The robot backs onto a dock and charges at 29 V, 12 A through two copper contacts. This part holds and insulates them.

Measure rearward from the steel bracket that it is screwed to, and sideways and up from its middle.
- Bracket: two M4 screws at ±41, at mid-height. Between them it is open, 60 wide.
- Contacts: 28 by 11, 5 thick, R3 corners, centres at ±19 and 4 up.
- Behind each contact a 6.9 mm brass sleeve, 6.6 long up to its flange, leads to the cable lug. The flange, 10 mm across and 4 thick, lies in front of the block and keeps the contact from coming out. The screw must clamp sleeve and contact, metal to metal.
- The dock's sprung pads press forward on the contacts.

Room: 13 up, 15 down, 20 deep, 112 wide. A flat metal sheet leaning on the robot's rear should not bridge the contacts. The floor is mopped. 300 a year.

The part must insulate, stay stable when wet and hold small pockets to size. Acetal does all three and mills cleanly, and 300 simple blocks do not call for a mould. Each is sawn from strip, 96 × 22 × 15 deep, then pocketed and drilled.

The contacts' pockets are 28.4 by 11.4 and leave 6.5 mm of acetal behind. The sleeve is 6.6 long, so the screw pulls on metal and the plastic never carries the clamping force, as long as the acetal stays thinner than the sleeve is long. Bought strip varies by more than that 0.1 mm, so the pocket floors are milled to 6.5 +0/−0.1 from the block's front face. The recess's floor is milled to 11 from the same face, or thick strip would leave the contacts sunk below it. The sleeves pass through 7 mm holes. Between the pockets stand 9.6 mm of acetal.

A recess, 72 wide and 4 deep, frees the contacts for the dock's pads and is open at the top. The ends and the lower lip stay at full depth, 3.5 mm beyond the contacts, so a sheet wider than the recess rests on them. A low, narrower one that leans in over the lip by 16° or more would still bridge the contacts, which are 10 mm apart. So a rib, 8 mm wide and at full depth, stands between them and parts the recess into two halves, each 32 wide. It reaches 1.5 mm higher than the contacts, so a flat sheet meets the rib before it can touch both. Beside each contact it leaves 1 mm free for the dock's pad. Two holes at ±41 take the M4 screws from the bracket.

The model, in CadQuery:

```python
"""Charging block."""

import cadquery as cq

BOTH = (1, -1)
DOCK_BLOCK = (15, 96, 22)
DOCK_RECESS = (4, 72, 14)
DOCK_RIB = 8      # stands at full depth between the contacts, so that no flat sheet bridges them
CONTACT, CONTACT_Y, CONTACT_Z, CONTACT_SUNK = (5, 28, 11), 19, 4, 8.5
SLEEVE_D = 7


def rounded(width, height, radius):
    return cq.Sketch().rect(width, height).vertices().fillet(radius)


DOCK_BLOCK_HOLES = [(side * 41, 0) for side in BOTH]
CONTACT_HOLES = [(side * CONTACT_Y, CONTACT_Z) for side in BOTH]

deep, wide, high = DOCK_BLOCK
half = (DOCK_RECESS[1] - DOCK_RIB) / 2      # the recess's width on each side of the rib
body = (
    cq.Workplane("YZ", origin=(-deep, 0, 0))
    .rect(wide, high)
    .extrude(deep)
    .pushPoints([(side * (DOCK_RIB + half) / 2, high / 2) for side in BOTH])
    .placeSketch(rounded(half, 2 * DOCK_RECESS[2], 3.2))
    .cutBlind(DOCK_RECESS[0])
    .pushPoints(CONTACT_HOLES)
    .placeSketch(rounded(CONTACT[1] + 0.4, CONTACT[2] + 0.4, 3.2))
    .cutBlind(CONTACT_SUNK)
    .pushPoints(CONTACT_HOLES)
    .circle(SLEEVE_D / 2)
    .cutBlind(deep)
    .pushPoints(DOCK_BLOCK_HOLES)
    .circle(4 / 2)
    .cutBlind(deep)
)

result = body
```
